A pool vacuum's floor head needs a pipe that hinges on it and carries 98 l/min of dirty water into the pump body, 30,000 a year. From the pivot axis, with z along the pipe and y rearward (mm), it turns in 12.3 mm half-round seats outside cheeks 62.5 apart, leaning back 8 to 78° over a mouth that reaches 22.5 ahead and 14 behind; the pump's inlet takes a 53 × 32.5 oval, 37 deep, with a rim slanted 15° and 1 mm of room over the oval's front face for the latch's plate and its guides. It carries a springy collar, 55.1 × 34.5 inside and 19.5 high, whose front bends in onto a latch leaf 11.5 wide from z 24.5 to 60.5, with a 24 wide plate from z 53.5. It must stand a pull of 50 N through the latch, 212 N on each bearing and 743 N at its front stop, on a lever of 11.3 about the pivot, in sun and chlorine.

Hinge and duct are one ASA moulding: an oval tube on a cross barrel of 30 × 61 mm. A window in the barrel faces the mouth at every lean. The bore, two half circles of 14 mm radius set 20.6 mm apart, gives about 1,190 mm², so the water runs at 1.4 m/s.

The 12 mm stubs have 1 mm fillets at their roots, and are slotted from below to avoid thick plastic. The front stop bends them most: the pivot balances its 743 N, so each stub takes 372 N, against 212 N when the pole is levered sideways. Some 6 mm out from the root, where the stub is still fully round, that gives 372 × 6 / 170 mm³ = 13 MPa, or about 22 MPa at the fillet; ASA yields at about 40 MPa. The foot's back slopes in so that the neck can lie down.

A 0.7 mm step forms the slanted shoulder on which the pump body bears. Below it the front is flattened, to give the collar room to bend, and a barb at the back holds the collar. The latch's window ends in a 10° rake that takes the pull. Two slides form the bore and the barrel's room.

The part in CadQuery (millimetres):

```python
"""Neck."""

import math
import cadquery as cq

FINE_DRAFT = 0.6  # ribs, long cores and faces that fit
LEAD_IN = 0.4
PLAY = 0.2  # between mouldings
WIDE_PLAY = 0.3  # below the latch's plate
BARREL_R, BARREL_L = 15.0, 61.0
BARREL_WALL, BARREL_END_WALL = 2.2, 3.0
STUB_D, STUB_END, STUB_FILLET = 12.0, 40.5, 1.0  # both stubs are moulded on the barrel
STUB_SLOT_W, STUB_SLOT_XS, STUB_CROWN = 4.0, (32.0, 38.0), 3.0  # cored from below, where the saddle carries it all along
THRUST = 0.3  # cone of the barrel's ends, whose middle bears on the cheeks
WINDOW_FRONT, WINDOW_BACK = -8.8, 11.7  # open to the mouth at every lean
WINDOW_FLARE = (12.0, 18.0, -10.5)  # from x to x its front edge runs out to this y, so that the barrel's wall stays even
FLAT = 10.3
SLANT = 15.0  # of the tube's end, the shoulder and the collar
NECK_TOP, SHOULDER, LEDGE = 85.3, 48.3, 28.0  # heights on the axis
TAPER_Z = 40.0  # the height at which the next three radii hold
SPIGOT_R = 16.4
SEAT_R = 17.1
BORE_R = 14.0
FOOT_R = 17.8
FOOT_FRONT = [12.5, 15.3, 16.9, 17.6]  # the foot tucks in to the barrel: its depth at the first steps
FOOT_STEP, FOOT_STEPS = 3.0, 12
FOOT_BACK = 11.0  # its back slopes in to this, so that it can lie down
BORE_FOOT = [(-8, 8.0, 8.5), (-3, 11.0, 9.0), (2, 12.0, 9.3), (9, 13.6, 10.6)]  # z, front, back
BARB_W, BARB_Z, BARB_L, BARB_H = 8.0, 41.0, 3.0, 0.7  # holds the collar at the back
LEAF_W, LEAF_FOOT, LEAF_TIP = 11.5, 24.5, 60.5  # a fine seam runs round leaf and plate, so that they can move
TIP_RAKE, TIP_GAP = 10.0, 0.4
PLATE_W = 24.0
PLATE_Z = 53.5
GUIDE_X, GUIDE_Z, GUIDE_W, GUIDE_L, GUIDE_H = 11.0, 59.5, 2.0, 5.0, 0.8
BEAD_X, BEAD_TOP, BEAD_H = 10.5, 49.5, 0.2
SLOT_W, SLOT_L = 1.0, 2.5  # beside the leaf, just below the plate
RELIEF_R, RELIEF_FLAT = 15.3, 13.2  # behind the band's front the neck is flattened, over 44 mm
RELIEF_TOP = [(12, 43.1), (17, 43.5), (23, 44.6)]  # x, z, just over the band's edge


def slope(degrees):
    return math.tan(math.radians(degrees))


def oval(length, width, z0, z1, draft=FINE_DRAFT):
    """An oval that stands at z0 and narrows toward z1, or widens if the draft is negative."""
    return cq.Workplane(origin=(0, 0, z0)).slot2D(length, width).extrude(z1 - z0, taper=draft)


def across(outline, x0, x1):
    """An outline of (y, z) points, drawn out along x."""
    return cq.Workplane("YZ", origin=(x0, 0, 0)).polyline(outline).close().extrude(x1 - x0)


def above(z):
    """All that lies above the slanted plane that meets the axis at z."""
    slanted = cq.Plane((0, 0, z), (1, 0, 0), (0, -slope(SLANT), 1))
    return cq.Workplane(slanted).box(200, 200, 200, centered=(True, True, False))


def radius_at(r, z):
    return r - (z - TAPER_Z) * slope(FINE_DRAFT)


def tube(r, z0, z1):
    """A solid oval that has the radius r at TAPER_Z and narrows upward."""
    return oval(2 * (FLAT + radius_at(r, z0)), 2 * radius_at(r, z0), z0, z1)


def neck_section(z, side, front, back):
    """An oval whose front and back halves may be flattened."""

    def arc(x, depth, start):
        return cq.Edge.makeEllipse(side, depth, cq.Vector(x, 0, z), angle1=start, angle2=start + 90)

    return cq.Wire.assembleEdges([
        arc(FLAT, front, -90),
        arc(FLAT, back, 0),
        cq.Edge.makeLine(cq.Vector(FLAT, back, z), cq.Vector(-FLAT, back, z)),
        arc(-FLAT, back, 90),
        arc(-FLAT, front, 180),
        cq.Edge.makeLine(cq.Vector(-FLAT, -front, z), cq.Vector(FLAT, -front, z)),
    ])


def face_at(high, z):
    """The point (y, z) that stands so high above the spigot's front face."""
    return -radius_at(SPIGOT_R, z) - high, z


def on_face(profile, x, width):
    """A feature on the spigot's front face, from its (height above the face, z) points."""
    points = [face_at(*point) for point in profile]
    return across([(1 - SPIGOT_R, profile[0][1]), *points, (1 - SPIGOT_R, profile[-1][1])], x - width / 2, x + width / 2)


def barrel():
    """The cross barrel with both its stubs."""
    root, r = BARREL_L / 2 + THRUST, STUB_D / 2
    half = [(BARREL_L / 2 - LEAD_IN, BARREL_R), (BARREL_L / 2, BARREL_R - LEAD_IN), (root, r), (STUB_END - LEAD_IN, r), (STUB_END, r - LEAD_IN), (STUB_END, 0)]
    outline = (
        cq.Sketch()
        .polygon([*half[::-1], *((-x, y) for x, y in half), half[-1]])
        .vertices()
        .filter(lambda v: math.isclose(abs(v.Center().x), root, abs_tol=1e-6))
        .fillet(STUB_FILLET)
        .reset()
    )
    return cq.Workplane().placeSketch(outline).revolve(360, (0, 0, 0), (1, 0, 0))


def barrel_room():
    """All that opens toward the barrel's window: the room between its end walls, and a slot in each stub."""
    end, below, (flare_from, flare_to, flare_y) = BARREL_L / 2 - BARREL_END_WALL, -BARREL_R - 1, WINDOW_FLARE
    half = [(flare_from, WINDOW_FRONT), (flare_to, flare_y), (end, flare_y), (end, WINDOW_BACK)]
    window = (
        cq.Workplane(origin=(0, 0, below))
        .polyline([*half, *((-x, y) for x, y in half[::-1])])
        .close()
        .extrude(BARREL_R - below, taper=FINE_DRAFT)
    )
    slot_from, slot_to = STUB_SLOT_XS
    slot_x, slot_top = (slot_from + slot_to) / 2, STUB_D / 2 - STUB_CROWN
    plan = (
        cq.Sketch()
        .push([(slot_x, 0), (-slot_x, 0)])
        .rect(slot_to - slot_from, STUB_SLOT_W)
        .reset()
        .vertices()
        .fillet(1.5)
    )
    slots = (
        cq.Workplane(cq.Plane((0, 0, slot_top), (1, 0, 0), (0, 0, -1)))
        .placeSketch(plan)
        .extrude(slot_top - below, taper=-FINE_DRAFT)
    )
    return (
        cq.Workplane("YZ")
        .circle(BARREL_R - BARREL_WALL)
        .extrude(BARREL_L / 2, both=True)
        .union(cq.Workplane(origin=(0, 0, below)).box(BARREL_L, 2 * BARREL_R, -below, centered=(True, True, False)))
        .intersect(window)
        .union(slots)
    )


def bore_at(z):
    return BORE_R + (z - TAPER_Z) * slope(FINE_DRAFT)


def neck_bore():
    r = bore_at(LEDGE)
    rows = [(z, bore_at(z), front, back) for z, front, back in BORE_FOOT] + [(LEDGE, r, r, r)]
    foot = cq.Solid.makeLoft([neck_section(*row) for row in rows], True)
    return cq.Workplane(obj=foot).union(oval(2 * (FLAT + r), 2 * r, LEDGE, NECK_TOP + 10, -FINE_DRAFT))


def raked_tip(high, gap=0.0):
    """A point (y, z) of the leaf's tip, or of the window's end on which it butts."""
    return face_at(high, LEAF_TIP)[0], LEAF_TIP + gap + high * slope(TIP_RAKE)


def pad_relief():
    """The room into which the collar's front bends."""
    half = [(RELIEF_TOP[-1][0], LEDGE - 10), *RELIEF_TOP[::-1]]
    return (
        cq.Workplane("XZ", origin=(0, -10, 0))
        .polyline([*half, *((-x, z) for x, z in half[::-1])])
        .close()
        .extrude(10)
        .intersect(above(LEDGE))
        .cut(oval(2 * (RELIEF_FLAT + RELIEF_R), 2 * RELIEF_R, 0, SHOULDER, 0))
    )


def latch_window():
    """For the leaf, its plate and the two slots below it."""
    half, foot, sill = LEAF_W / 2 + PLAY, LEAF_FOOT - PLAY, PLATE_Z - WIDE_PLAY
    leaf = across([face_at(-5, foot), face_at(3, foot), raked_tip(3, TIP_GAP), raked_tip(-5, TIP_GAP)], -half, half)
    plate = cq.Workplane(origin=(0, -20, sill)).box(PLATE_W + 2 * PLAY, 10, GUIDE_Z - sill, centered=(True, False, False))
    slots = cq.Workplane(origin=(0, -20, PLATE_Z - SLOT_L)).box(LEAF_W + 2 * SLOT_W, 10, SLOT_L, centered=(True, False, False))
    return leaf.union(plate).union(slots)


def neck_outside():
    fronts = FOOT_FRONT + [FOOT_R] * (FOOT_STEPS + 1 - len(FOOT_FRONT))
    rows = [(k * FOOT_STEP, FOOT_R, front, FOOT_BACK + (FOOT_R - FOOT_BACK) * k / (FOOT_STEPS - 1)) for k, front in enumerate(fronts)]
    foot = cq.Workplane(obj=cq.Solid.makeLoft([neck_section(*row) for row in rows])).cut(above(LEDGE))
    seat = tube(SEAT_R, LEDGE - 10, SHOULDER + 10).cut(above(SHOULDER)).intersect(above(LEDGE))
    spigot = tube(SPIGOT_R, LEDGE, NECK_TOP + 10).cut(above(NECK_TOP)).faces(">Z").edges().chamfer(0.3)
    neck = foot.union(seat).union(spigot).union(barrel())
    # Guide blocks above the latch's plate, and two low beads below it
    for side in (1, -1):
        neck = neck.union(on_face([(GUIDE_H, GUIDE_Z), (GUIDE_H, GUIDE_Z + GUIDE_L - LEAD_IN), (GUIDE_H - LEAD_IN, GUIDE_Z + GUIDE_L)], side * GUIDE_X, GUIDE_W))
        neck = neck.union(on_face([(BEAD_H, TAPER_Z), (BEAD_H, BEAD_TOP)], side * BEAD_X, GUIDE_W))
    back = radius_at(SEAT_R, BARB_Z)
    barb = across([(back - 1, BARB_Z), (back + BARB_H, BARB_Z), (back + BARB_H, BARB_Z + 0.5), (back - 0.2, BARB_Z + BARB_L), (back - 1, BARB_Z + BARB_L)], -BARB_W / 2, BARB_W / 2)
    return neck.union(barb).cut(pad_relief()).cut(latch_window())


result = neck_outside().cut(neck_bore()).cut(barrel_room())  # the water's way
```
